- Lies between a drone's battery and its sheet-metal tray, so that the hard case neither rattles nor takes landings directly.
- Battery: 8 kg, flat underside 126 × 316 mm.
- Tray floor, from its centre: 130 × 320 mm inside the walls, with the corners cut away by 13 mm.
- Openings in the floor: 96 × 150 mm centred at y −4, and 84 × 48 mm at y −120 and y 116.
- Height between tray and battery: 3 mm before the battery's weight.
- Landing multiplies the battery's weight by 6.7.
- Damp, salty air. Yearly need: 40.

An 8 kg pack needs a soft, even bed that doesn't soak up water. I cut it from 3 mm closed-cell sheet with a sticky back, for which a simple steel-rule die is enough.

The outline is 122 × 312 mm, 2 mm inside the battery's edge all round, so the foam stays clear of the tray's bends. R 22 corners keep it from hanging far over the cut corners. A 96 × 150 mm window matches the large opening, where foam would carry nothing.

That leaves about 15,400 mm² resting on metal. The battery's 78 N presses with 5 kPa, and a landing with 526 N / 15,400 mm² = 34 kPa. The sponge gives 15 kPa at 30% squeeze, so it is firm at rest and yields further on landing. I leave the foam over the two smaller openings, which keeps the piece in one simple shape.

The model, in CadQuery:

```python
"""Battery cushion."""

import cadquery as cq

BATTERY, BATTERY_Y = (126, 316, 95), 4
CUSHION_T = 3

pocket = (
    cq.Workplane("XY")
    .center(0, -BATTERY_Y)
    .rect(96, 150)
    .extrude(CUSHION_T)
    .edges("|Z")
    .fillet(10)
)

cushion = (
    cq.Workplane("XY")
    .rect(BATTERY[0] - 2 * 2, BATTERY[1] - 2 * 2)
    .extrude(CUSHION_T)
    .edges("|Z")
    .fillet(24 - 2)
    .cut(pocket)
)

result = cushion
```
